A vertical lead screw raises the crossbeam of a test gantry. It hangs in a bearing block on the front of a horizontal slotted beam.

- Screw axis: 26 mm in front of the mounting face.
- Bearings: a pair of 7202 B, 35 mm outside and 22 mm high together, put in from above. Their top is 10 mm below the beam's top.
- A cover holds them down with two M5 screws, 27 mm either side of the axis, parallel to the beam.
- The beam's grooves run horizontally, 22.5 and 67.5 mm below its top, behind a 6 mm plate. That plate has M8 holes 38 mm either side of the axis.
- Load: 2.5 kN upward while the gantry presses; the crossbeam's weight otherwise.
- Below the bearings the screw is 20 mm across for 25 mm, then 24 mm.
- 40 a year.

The load runs up and down and the grooves run across it, so bolts in those grooves cannot slide under load. Four M8 bolts go right through the block, 11.9 and 56.9 mm below its top. The 2.5 kN acts 32 mm from the beam, and the 80 N m this makes puts about 0.9 kN on each bolt of a row.

I mill the block from 6061, 96 mm wide, 50 mm deep and 69.4 mm high, so the bearing seat and the mounting face can be held true to each other. The seat is 35 mm across and 21.4 mm deep with a 0.5 mm lead-in. Below it a 28 mm hole leaves a 3.5 mm ledge that carries the crossbeam's weight and clears the screw. Paired bearings may each be up to 0.25 mm under their width, so in a seat of 22 mm the pair could lie 0.5 mm below the block's top, where the cover would not hold it. In this one, whose depth I hold to ±0.05 mm, it stands 0.05 to 0.65 mm proud, and the cover always bears on the upper outer ring.

Upward force goes into the cover, so its two M5 threads are 11 mm deep. They pass the upper bolts with 4 mm of metal between. The cover's screws get 2 N m and thread locker: about 2 kN each, so 4 kN against the 2.5 kN. Full torque would bend the cover over its gap.

The part in FreeCAD (millimetres):

```python
"""Lift thrust block. Its four bolts lie in the slots of the beam, here called the bridge, across the load."""

import FreeCAD as App
import Part
from FreeCAD import Vector

GRID = 45
SLOT = GRID / 2  # from an edge to the first slot
POST = 2 * GRID
LEAD_IN = 0.5
GUSSET_T = 6
ROWS = (SLOT, SLOT + GRID)
BRIDGE_Z = 1975  # underside
BRIDGE_TOP = BRIDGE_Z + POST
THRUST_BOLT = 38
THRUST_HOLES = [(u, v) for u in (-THRUST_BOLT, THRUST_BOLT) for v in ROWS]
LIFT_AXIS = 32  # from the beam's front face
LIFT_LEAD = {"d": 24, "pitch": 5, "body": 36, "flange": 62, "ears": 24.5, "foot": 780, "thrust": 2033}
THRUST = (15, 35, 11, 21.4)
LIFT_THRUST = {
    "axis": LIFT_AXIS - GUSSET_T,
    "length": 50,
    "width": 96,
    "height": 70,
    "bolts": [(u, BRIDGE_TOP - v - LIFT_LEAD["thrust"] - 2 * THRUST[2]) for u, v in THRUST_HOLES],
}
COVER_HOLES = [(0, -27), (0, 27)]
FOOT_FLOAT = 1  # extra depth of a seat for a single bearing; a pair has none
PROUD = 0.6  # of a pair over its block, for each bearing may be 0.25 under its width and the cover must still hold it
PITCH = {3: 0.5, 4: 0.7, 5: 0.8, 6: 1, 8: 1.25, 10: 1.5, 12: 1.75, 16: 2}
CLEAR = {3: 3.4, 4: 4.5, 5: 5.5, 6: 6.6, 8: 9}
DOWN = Vector(0, 0, -1)


def drill(shape, spots, d, depth, direction=DOWN):
    for spot in spots:
        shape = shape.cut(Part.makeCylinder(d / 2, depth, spot, direction))
    return shape


def tap(shape, spots, d, depth):
    """Blind threads, drilled three pitches deeper."""
    shape = drill(shape, spots, d, depth)
    return drill(shape, spots, round(d - PITCH[d] + 0.01, 1), depth + 3 * PITCH[d])


def bore(shape, spot, d, depth):
    """A seat with its lead-in."""
    shape = drill(shape, [spot], d, depth)
    return shape.cut(Part.makeCone(d / 2 + LEAD_IN, d / 2, LEAD_IN, spot, DOWN))


def housing(axis, length, width, height, bolts, bearing, count, depth=None):
    """A bearing block with the top of its bearings at z = 0 and its screw on the z axis; its back is toward -x."""
    top = -PROUD * (count > 1)
    shape = Part.makeBox(length, width, height + top, Vector(-axis, -width / 2, -height))
    shape = bore(shape, Vector(0, 0, top), bearing[1], count * bearing[2] + FOOT_FLOAT * (count == 1) + top)
    shape = drill(shape, [Vector(0, 0, 0)], bearing[1] - 7, depth or height)
    shape = drill(shape, [Vector(length - axis, u, v) for u, v in bolts], CLEAR[8], length, Vector(-1, 0, 0))
    if count > 1:
        shape = tap(shape, [Vector(x, y, top) for x, y in COVER_HOLES], 5, 11)
    return shape


result = housing(**LIFT_THRUST, bearing=THRUST, count=2)
Part.show(result)
```
